Please design the longitudinal member of our carrier's chassis. Each side has one low down and one directly under the deck, all four identical, so 240 a year.

It runs between two flat end plates whose inner faces are 1,193.4 mm apart; the plates cover its ends completely. Cross tubes 63.5 mm tall butt against its inner face and must land on it over their full height. They will be cut to suit your width. Measured from the vehicle's centreline, stay between 344 mm, where a drive wheel passes when it is pulled off its shaft, and 395 mm, where the side panel's stiffeners begin.

Treat one member as carrying 4 kN at the middle of an 805 mm span by itself. It works indoors in the dry, and the chassis is painted as a whole.

The member is straight and has to give cross tubes a flat side to butt against, so rectangular steel tube sawn to length does the job. I take 63.5 × 38.1 × 4 mm in S235, upright. The height matches the cross tubes, and 38.1 mm fits the 51 mm of room with 13 mm to spare for the wheel.

Bending: 4,000 × 805 / 4 = 805 N m. The section modulus is about 11,300 mm³, so the stress is 71 MPa, and the sag is about 0.6 mm.

Length is 1,193.4 mm with square ends, which are welded to the end plates. That closes the tube, so a 5 mm vent in the bottom wall at mid-length lets hot air out during welding. There are no other holes, and the same piece serves in all four places.

CAD program (build123d, mm):

```python
"""Rail: one longitudinal member, upright, along x, with its own middle at the origin. The places from FRONT to RAIL_TO lie along the vehicle, and only give the length."""

from build123d import *

LENGTH = 1300
FRONT, REAR = -LENGTH / 2, LENGTH / 2
SKIN = 1.9
PLATE = 6.35
TUBE_W, TUBE_H, TUBE_WALL, TUBE_R = 38.1, 63.5, 4, 6
BUMPER_TRAVEL = 12
SKIRT_Y = FRONT - BUMPER_TRAVEL  # front of the bumper's skirt, one stroke ahead of the vehicle's front
SKIRT_DEPTH = 92
BULKHEAD_Y = SKIRT_Y + SKIRT_DEPTH + BUMPER_TRAVEL
RAIL_FROM, RAIL_TO = BULKHEAD_Y + PLATE, REAR - SKIN - PLATE
VENT = 5


def tube(length):
    """The frame's tube, upright, along x."""
    with BuildPart() as stock:
        with BuildSketch(Plane.YZ):
            RectangleRounded(TUBE_W, TUBE_H, TUBE_R)
            RectangleRounded(TUBE_W - 2 * TUBE_WALL, TUBE_H - 2 * TUBE_WALL, TUBE_R - TUBE_WALL, mode=Mode.SUBTRACT)
        extrude(amount=length / 2, both=True)
    return stock.part


def wall_holes(xs, diameter, side=1):
    """Holes through the top (1) or bottom (-1) wall of a tube."""
    with Locations(*[(x, 0, side * TUBE_H / 2) for x in xs]):
        Cylinder(diameter / 2, 3 * TUBE_WALL, mode=Mode.SUBTRACT)


with BuildPart() as rail:
    add(tube(RAIL_TO - RAIL_FROM))
    wall_holes([0], VENT, -1)

result = rail.part
```
